Long pages stick out past the end of a paper punch, and this sliding guide shows where their edge belongs. Measure x from the punch's middle and z from the desk.

The page's edge must meet it at x 105, 128.5, 139.5 or 148.5, and it stows at x 95, the tray's end. Paper lies at z 13.

It rests at z 0.8 and slides in a tunnel of the tray, 12.3 mm wide, which begins at x 13. The roof is level at z 2.55 from 1.75 mm behind the centreline rearwards, and rises from there to the front at 25 degrees. Up to x 71.8 the tunnel's rear wall stands back to 6.6 mm from the centreline and has V notches, 1 mm deep with 45 degree sides, at x 16.5, 26.5, 50, 61 and 70. A gate 2.2 mm wide, 4 mm in front of the centreline, is open up to z 4.15. The base's end flange hangs down to z 3, with its inner face at x 86.5, and can serve as the outer stop.

A finger moves it with a few newtons. Make 200,000 a year, in a mould that opens straight.

Fence, slide, click and end stop can be one moulding if the plastic springs and slides well, so I choose acetal.

The strip is 12 × 1.6 mm and 81 mm long, which fills the tunnel when stowed. The fence rises 15 mm, to 2.8 mm above the paper's level, and is 1.8 mm thick.

A slit 22 mm long frees a finger 3 mm wide, with a tooth 78.5 mm behind the fence. In a notch the finger is relaxed, so it doesn't creep. Between notches it bends 1 mm, which takes 3 × 2,800 × 3.6 / 19.5³ = about 4 N, at a strain of 3 × 3 × 1 / (2 × 19.5²) = 1.2%.

A dog stands 1.6 mm above the strip, 62 mm behind the fence. It passes the gate, and meets the end flange when the fence is at 148.5 mm, with 1 mm of overlap. Ticks in a sunken panel are read at the tray's end.

The model, in CadQuery:

```python
"""Paper guide, about the foot of its fence: x = 0 is the face that the page meets, y = 0 the strip's centreline,
and z = 0 the strip's underside, which lies 0.8 mm above the desk."""

import cadquery as cq

TICK_W = 0.6
TICK_DEPTH = 0.2
TRAY_L = 190
DRAFT = 1
BASE_L = 183
BASE_T = 2
UPRIGHT_T = 3
UPRIGHT_X = BASE_L / 2 - UPRIGHT_T  # inner face
GUIDE_STOPS = [TRAY_L / 2, *[page / 2 for page in (210, 257, 279, 297)]]
GUIDE_W = 12
GUIDE_T = 1.6
FENCE_H, FENCE_T, PANEL_START, PANEL_BORDER = 15, 1.8, 4, 1  # the fence is thickened against knocks
GUIDE_L = 81
FINGER_L = 22
FINGER_W = 3
FINGER_GAP = 2.5
TOOTH_X = 2.5 - GUIDE_L
TOOTH_H = 1.6
TOOTH_TIP = 0.4
TOOTH = [(s * (TOOTH_TIP / 2 + TOOTH_H - y), y) for s, y in ((-1, 0), (1, 0), (1, TOOTH_H), (-1, TOOTH_H))]  # its 45 degree flanks ride from notch to notch
DOG_X, DOG_Y, DOG_L, DOG_W, DOG_H = UPRIGHT_X - BASE_T - GUIDE_STOPS[-1], -4, 3, 1.6, 1.6

guide = (
    cq.Workplane("XY")
    .moveTo(-GUIDE_L, -GUIDE_W / 2)
    .rect(GUIDE_L + FENCE_T, GUIDE_W, centered=False)
    .extrude(GUIDE_T)
)

# A slit frees the spring finger that carries the tooth
slit = (
    cq.Workplane("XY")
    .center(-GUIDE_L, GUIDE_W / 2 - FINGER_W - FINGER_GAP / 2)
    .slot2D(2 * FINGER_L, FINGER_GAP)
    .extrude(GUIDE_T)
)
tooth = (
    cq.Workplane("XY", origin=(TOOTH_X, GUIDE_W / 2, 0))
    .polyline(TOOTH)
    .close()
    .extrude(GUIDE_T)
)
guide = guide.cut(slit).union(tooth)

# A dog meets the base's end flange when the guide is fully drawn
dog = (
    cq.Workplane("XY", origin=(DOG_X - DOG_L / 2, DOG_Y, GUIDE_T))
    .box(DOG_L, DOG_W, DOG_H, centered=(True, True, False))
)
fence = (
    cq.Workplane("XY", origin=(FENCE_T / 2, 0, GUIDE_T))
    .rect(FENCE_T, GUIDE_W)
    .extrude(FENCE_H - GUIDE_T, taper=DRAFT)
)
guide = guide.union(dog).union(fence)

# Sunken scale, with ticks that are read at the tray's end
panel_l = GUIDE_L - FINGER_L - PANEL_START - 2 * PANEL_BORDER
panel = (
    cq.Workplane("XY", origin=(-PANEL_START - panel_l / 2, 0, GUIDE_T))
    .box(panel_l, GUIDE_W - 2 * PANEL_BORDER, 2 * TICK_DEPTH)
)
ticks = (
    cq.Workplane("XY", origin=(0, 0, GUIDE_T))
    .pushPoints([(TRAY_L / 2 - x, 0) for x in GUIDE_STOPS[1:]])
    .box(TICK_W, GUIDE_W - 2 * PANEL_BORDER, 4 * TICK_DEPTH)
)

result = guide.cut(panel).cut(ticks)
```
